- Couples a robot's forearm to the roll reducer behind it. Datum: the reducer's output face, plus toward the forearm.
- Reducer output: Ø90 spigot, 8 M8 on Ø72 from 22.5°, hole for a 5 mm pin at radius 36, 0°.
- Forearm: seat at +15, hollow to Ø96 inside it, with room for screw heads; socket Ø146 from +1 to +15. Six M8 screws come through it on Ø130 from 30° and need threads here; a 5 mm pin sits at radius 65, 0°.
- A Ø32 cable tube passes through. Its Ø57 flange lies on the forearm side with three M4 on Ø48. Grease must not pass at either face; O-rings 36 × 2.
- Fixed parts: a ring, bore 140, ending at −1, and the reducer's housing, Ø106, ending at −4.
- Torque 216 N m at peak; bending about 480 N m when accelerating.
- 600 a year.

Two screw circles face each other here, so the piece is a disc with clearance holes on the inner circle and threads on the outer. I turn it from C45. An M8 screw of class 12.9 pulls about 26 kN, and under its head, on 69 mm², that is about 375 MPa. Aluminium 6061 yields near 275.

A 3 mm deep Ø90 recess centres the disc on the reducer. The Ø145.95 rim centres the forearm and is 14 mm thick, all of it thread for the M8. Its underside stays 2 mm off the fixed ring. The smaller Ø102 step dips into that ring and ends 1 mm above the reducer's housing.

The eight inner screws, at 0.15 friction, hold 8 × 26,000 × 0.15 × 0.036 = 1,120 N m against 216. The bore is opened to Ø40 by 1.6 mm at both faces, which squeezes the 2 mm O-rings to 80%. Blind reamed holes take the two pins.

The part in CadQuery (millimetres):

```python
"""J4 output disc. z points toward the forearm; the reducer's output face is at z = 3, the forearm's seat at z = 18."""

import math
import cadquery as cq

LEAD_IN = 0.5
PITCH = {3: 0.5, 4: 0.7, 5: 0.8, 6: 1, 8: 1.25, 10: 1.5, 12: 1.75, 14: 2, 16: 2}
CLEAR = {3: 3.4, 4: 4.5, 5: 5.5, 6: 6.6, 8: 9, 10: 11, 12: 13.5, 14: 15.5, 16: 18}
CORD = 2
SQUEEZED = 0.8
SEAL_GAP = SQUEEZED * CORD
DOWELS = {5: 12, 10: 16}  # diameter and length; half of each stands in either piece


def circle_of(count, diameter, first=0):
    return [polar(diameter / 2, first + 360 * k / count) for k in range(count)]


def polar(radius, angle):
    return radius * math.cos(math.radians(angle)), radius * math.sin(math.radians(angle))


J4_OUTPUT_SCREWS = circle_of(8, 72, 22.5)
J4_DOWEL = [(36, 0)]
ROOT_SCREWS = circle_of(6, 130, 30)
J4_TUBE_SCREWS = circle_of(3, 48)
ROOT_DOWEL = [(65, 0)]


def pilot_drill(kind, d):
    """Diameter of the drill before a tap or reamer, and how far its full diameter goes past the end."""
    return (d - 0.2, 1.5) if kind == "ream" else (round(d - PITCH[d] + 0.001, 1), 2.5 * PITCH[d])


def blind_holes(kind, d, points, start, end):
    way = math.copysign(1, end - start)
    pilot, more = pilot_drill(kind, d)
    bottom = end + way * more
    tip = bottom + way * pilot / 2 * math.tan(math.radians(20))
    hole = (
        cq.Workplane("XZ")
        .polyline([(0, start), (d / 2, start), (d / 2, end), (pilot / 2, end), (pilot / 2, bottom), (0, tip)])
        .close()
        .revolve(360, (0, 0, 0), (0, 1, 0))
        .val()
    )
    return cq.Workplane("XY").pushPoints(points).eachpoint(lambda place: hole.moved(place))


def dowel_holes(d, points, face, way):
    return blind_holes("ream", d, points, face, face + way * (DOWELS[d] / 2 + 0.5))


# (radius, z) along the outside and the bore, with the edges chamfered
outside = [
    (51 - LEAD_IN, 0), (51, LEAD_IN), (51, 4),
    (72.975 - LEAD_IN, 4), (72.975, 4 + LEAD_IN),
    (72.975, 18 - LEAD_IN), (72.975 - LEAD_IN, 18),
]
inside = [
    (45 + LEAD_IN, 0), (45, LEAD_IN), (45, 3),
    (20 + LEAD_IN, 3), (20, 3 + LEAD_IN), (20, 3 + SEAL_GAP),
    (16.025 + LEAD_IN, 3 + SEAL_GAP), (16.025, 3 + SEAL_GAP + LEAD_IN),
    (16.025, 18 - SEAL_GAP - LEAD_IN), (16.025 + LEAD_IN, 18 - SEAL_GAP),
    (20, 18 - SEAL_GAP), (20, 18 - LEAD_IN), (20 + LEAD_IN, 18),
]

result = (
    cq.Workplane("XZ")
    .polyline(outside + inside[::-1])
    .close()
    .revolve(360, (0, 0, 0), (0, 1, 0))
    .faces(">Z")
    .workplane(origin=(0, 0, 18))
    .pushPoints(J4_OUTPUT_SCREWS)
    .hole(CLEAR[8])
    .faces(">Z")
    .workplane(origin=(0, 0, 18))
    .pushPoints(ROOT_SCREWS)
    .hole(8)
    .cut(blind_holes("tap", 4, J4_TUBE_SCREWS, 18, 9))
    .cut(dowel_holes(5, J4_DOWEL, 3, 1))
    .cut(dowel_holes(5, ROOT_DOWEL, 18, -1))
)
```
